When a toy numeral 5 opens into a gun, its lower right corner parts into two sides of a cab; the front side is wanted here. With the numeral's lower left corner in the middle plane as datum, the corner extends from a seam at X 26 to X 49 and from Y 0 to a seam at Y 17.8, with its face at Z 9. Its hinge pin, 1.5 mm thick, runs along Y at X 28.4, Z 7, from Y 0.3 to 12.3, and is knurled to 1.63 over the lowest 2.5 mm. A link on it fills Y 4.45 to 10.15, and this side turns 90° on that link. The link's other pin is in the body, at X 23.6, Z 7, and the body's face edge is rounded at 2.35 about it. Shut, it covers a cannon that reaches Z 4.4 near the hinge and ends at X 47.3. The socket under the cannon's breech comes down to Y 0 and runs past the seam to X 27.6, out to Z 4.1. A trail's folded foot, 9.3 wide, must slide out to the right above it with its underside at Y 17.66. The rear side brings a 1.5 mm peg, 0.8 long, at X 43, Y 2.2.

Three things pass close by, and they shape an otherwise plain ABS shell with 1.3 walls, moulded open to the middle plane.

The cannon comes first. The hinge frame stops at Z 4.75, 0.35 short of it, and the end wall's inside is at X 47.7, 0.4 beyond the muzzle. The trail would clear the end wall, whose top is at Y 17.65, by only 0.01, so this side's half of a notch 9.9 wide, out to Z 4.95, lowers it to Y 17. The body is the third: the hinged edge is rounded at 2.35 about the pin, inside as well as at the face, so it can turn past its neighbours.

The pin enters from below. Its shank slips through the 1.54 seat, and the knurl bites in the lug under the link. A 1.8 socket takes the rear side's peg and lines the two up when shut. The window, hatch, louvres and end panels are 0.2 deep; they dress the cab without cutting through the wall.

The model, in CadQuery:

```python
"""Front cab side."""

import math
import cadquery as cq

WIDTH, HEIGHT, HALF = 49, 55, 9
CORNER = 4.5
DECK_Y, SEAM_X = 17.8, 26
BORDER, BORDER_RISE, BORDER_FILLET, BEVEL = 3.2, 0.3, 0.4, 0.7
SEAM_BEVEL = 0.35
WALL, RIB, DRAFT = 1.3, 1, 1
PLAY, SEAT = 0.15, 0.05  # beside a moving piece, and beside a cemented one
LEAD_IN = 0.3
FLOOR_R = 0.4
SLOPE = math.tan(math.radians(DRAFT))
FIELD_Z = HALF - BORDER_RISE
FLOOR_Z = FIELD_Z - WALL
CAB_START = SEAM_X + PLAY
CAB_TOP = DECK_Y - PLAY
OUTSIDE = 2  # how far a cutter runs past the piece
PIN_SEAT_D = 1.54
CAB_PIN_L = 12
PIN_Z = 7
LINK_PITCH = 4.8
KNUCKLE_R = 2.35  # hinged seams are rounded about their pins and so wider, to let body and flap pass at any angles
CAB_LINK_Y = (4.3, 10.3)
LINK_FACE = FIELD_Z - PIN_Z  # a window ends as far from its pin, where the link's face meets it at a right angle
LINK_TONGUE = 2.3
SILL_L, SILL_DEPTH = 1, 0.25  # the slope at a window's end
LUG, LUG_Z, CAB_LUG_Z = 2.7, PIN_Z - LINK_FACE, 4.75
CAB_PIN_Y = 0.3
CAB_PIN_X = SEAM_X + LINK_PITCH / 2
TONGUE_ROOM = LINK_TONGUE + PLAY
CAB_FRAME_R, CAB_FRAME_SLOT_Y, CAB_FRAME_SLOT_DEPTH = 1.2, 2.7, 0.35
PEG_D = 1.5
PEG_BOSS_D = 4  # the socket that a peg enters
CAB_PEG = (43, 2.2)
CAB_WINDOW_PANE, CAB_HATCH = (40.5, 45.3, 6.7, 13.7), (33.8, 38.8, 4.6, 7.2)
CAB_SLOT_X, CAB_SLOT_Y, CAB_SLOT_W, CAB_SLOT_PITCH, CAB_SLOTS = 34.3, (9, 16.4), 1, 1.5, 3
CAB_END_PANELS_Y, CAB_END_PANEL_HALF, CAB_SKYLIGHT = [(5, 7.4), (7.9, 16.4)], 5.4, (1.2, 3.6, 1, 4.2)
CAB_NOTCH_Y = 17  # the folded trail slides out over the shut cab's end wall
RELIEF, SUNK = 0.3, 0.2  # height of a step, depth of a panel
TRAIL_HALF = 4.8
TUNNEL_HALF = TRAIL_HALF + PLAY
SKIN_EDGE = [(0, 0), (WIDTH - CORNER, 0), (WIDTH, CORNER), (WIDTH, HEIGHT), (0, HEIGHT)]
CAB_ROOM = [(SEAM_X - OUTSIDE, 0), *SKIN_EDGE[1:3], (WIDTH, DECK_Y + OUTSIDE), (SEAM_X - OUTSIDE, DECK_Y + OUTSIDE)]


def rect(x0, x1, y0, y1):
    return [(x0, y0), (x1, y0), (x1, y1), (x0, y1)]


def inset(points, by):
    """An anticlockwise outline with every edge moved inward."""
    moved = []
    for before, corner, after in zip(points[-1:] + points, points, points[1:] + points[:1]):
        a = (cq.Vector(*corner) - cq.Vector(*before)).normalized()
        b = (cq.Vector(*after) - cq.Vector(*corner)).normalized()
        reach = by / (1 + a.dot(b))
        moved.append((corner[0] - (a.y + b.y) * reach, corner[1] + (a.x + b.x) * reach))
    return moved


def loft(*sections, plane="XY", radius=0):
    """A ruled solid through outlines at heights over the plane, their corners rounded to the radius."""
    base = cq.Plane.named(plane)
    wires = []
    for points, height in sections:
        wire = cq.Wire.makePolygon([base.toWorldCoords((x, y, height)) for x, y in points], close=True)
        wires.append(wire.fillet2D(radius, wire.Vertices()) if radius else wire)
    return cq.Workplane(obj=cq.Solid.makeLoft(wires, True))


def prism(points, start, end):
    return cq.Workplane("XY", origin=(0, 0, start)).polyline(points).close().extrude(end - start)


def drafted(points, depth):
    """A block or pocket that narrows by the draft from the middle plane."""
    return loft((points, 0), (inset(points, depth * SLOPE), depth))


def sunk(points, height, way, plane="XY"):
    """A shallow panel with bevelled edges, sunk the given way."""
    return loft((points, height), (inset(points, SUNK), height + way * SUNK), plane=plane)


def bevelled(points, bevel):
    """Half the numeral's thickness: drafted sides, and a bevel round the face."""
    lean = (HALF - bevel) * SLOPE
    return loft((points, 0), (inset(points, lean), HALF - bevel), (inset(points, lean + bevel), HALF))


# The skin that the cab side is cut from, with its raised border
field = loft(
    (inset(SKIN_EDGE, BORDER), HALF),
    (inset(SKIN_EDGE, BORDER + BORDER_RISE), FIELD_Z),
    radius=BORDER_FILLET,
)
flap = bevelled(SKIN_EDGE, BEVEL).cut(field)

# The room is rounded at the shell's floor
flap = flap.cut(drafted(inset(CAB_ROOM, WALL), FLOOR_Z).faces(">Z").edges().fillet(FLOOR_R))
flap = flap.cut(drafted(rect(WIDTH - 2 * WALL, WIDTH + OUTSIDE, CAB_NOTCH_Y, DECK_Y + RIB), TUNNEL_HALF))

# Hinge frame with its slot; the knuckle is round inside too, and the cannon's socket lies in the notch that this leaves
link_y = CAB_LINK_Y
room_x = CAB_PIN_X + TONGUE_ROOM
frame = (
    prism(rect(SEAM_X, room_x + WALL, RIB, link_y[1] + LUG), CAB_LUG_Z, FLOOR_Z)
    .edges("|Z and >X and >Y")
    .fillet(CAB_FRAME_R)
)
flap = flap.union(frame).intersect(bevelled(rect(CAB_START, WIDTH + OUTSIDE, -OUTSIDE, CAB_TOP), SEAM_BEVEL))
flap = flap.cut(
    prism(rect(SEAM_X, room_x, WALL + RELIEF, CAB_FRAME_SLOT_Y), CAB_LUG_Z, CAB_LUG_Z + CAB_FRAME_SLOT_DEPTH)
)
knuckle = cq.Workplane("XZ").center(CAB_PIN_X, PIN_Z).circle(KNUCKLE_R).extrude(-DECK_Y)
seam_corner = (
    cq.Workplane("XZ")
    .polyline(rect(CAB_PIN_X - KNUCKLE_R - RELIEF, CAB_PIN_X, 0, HALF))
    .close()
    .extrude(-DECK_Y)
    .cut(knuckle)
)
flap = flap.cut(seam_corner)

# Link window, room for the link's tongue, and pin seat
window_end = CAB_PIN_X + LINK_FACE
flap = flap.cut(prism(rect(SEAM_X, window_end, *link_y), 0, HALF))
flap = flap.cut(prism(rect(CAB_PIN_X, room_x, *link_y), 0, FLOOR_Z))
sill = (
    cq.Workplane("XZ", origin=(0, link_y[0], 0))
    .polyline([(window_end, FIELD_Z - SILL_DEPTH), (window_end + SILL_L, FIELD_Z), (window_end, FIELD_Z)])
    .close()
    .extrude(link_y[0] - link_y[1])
)
flap = flap.cut(sill)
flap = flap.cut(
    cq.Workplane("ZX").center(PIN_Z, CAB_PIN_X).circle(PIN_SEAT_D / 2).extrude(CAB_PIN_Y + CAB_PIN_L)
)
flap = flap.cut(
    cq.Solid.makeCone(
        PIN_SEAT_D / 2 + LEAD_IN,
        PIN_SEAT_D / 2,
        LEAD_IN,
        cq.Vector(CAB_PIN_X, PIN_Z * SLOPE - SEAT, PIN_Z),
        cq.Vector(0, 1, 0),
    )
)

# Window, hatch and louvre slots
slots_x = [CAB_SLOT_X + k * CAB_SLOT_PITCH for k in range(CAB_SLOTS)]
for pane in (CAB_WINDOW_PANE, CAB_HATCH, *[(x, x + CAB_SLOT_W, *CAB_SLOT_Y) for x in slots_x]):
    flap = flap.cut(sunk(rect(*pane), FLOOR_Z, 1))

# Panels on the end, and the skylight in the slope
for y0, y1 in CAB_END_PANELS_Y:
    flap = flap.cut(sunk(rect(y0, y1, -OUTSIDE, CAB_END_PANEL_HALF), WIDTH, -1, "YZ"))
y0, y1, z0, z1 = CAB_SKYLIGHT
x = WIDTH - CORNER - RELIEF
flap = flap.cut(prism([(x + y0, y0), (WIDTH, y0), (WIDTH, y1), (x + y1, y1)], z0, z1))

# Peg socket
place = cq.Vector(*CAB_PEG, 0)
socket_r = PEG_D / 2 + PLAY
socket_depth = LUG_Z + RIB
flap = flap.union(
    cq.Workplane(obj=cq.Solid.makeCone(PEG_BOSS_D / 2 - FLOOR_Z * SLOPE, PEG_BOSS_D / 2, FLOOR_Z, place))
)
flap = flap.cut(cq.Solid.makeCone(socket_r, socket_r - socket_depth * SLOPE, socket_depth, place))
flap = flap.cut(cq.Solid.makeCone(socket_r + PLAY, socket_r, PLAY, place))

result = flap
```
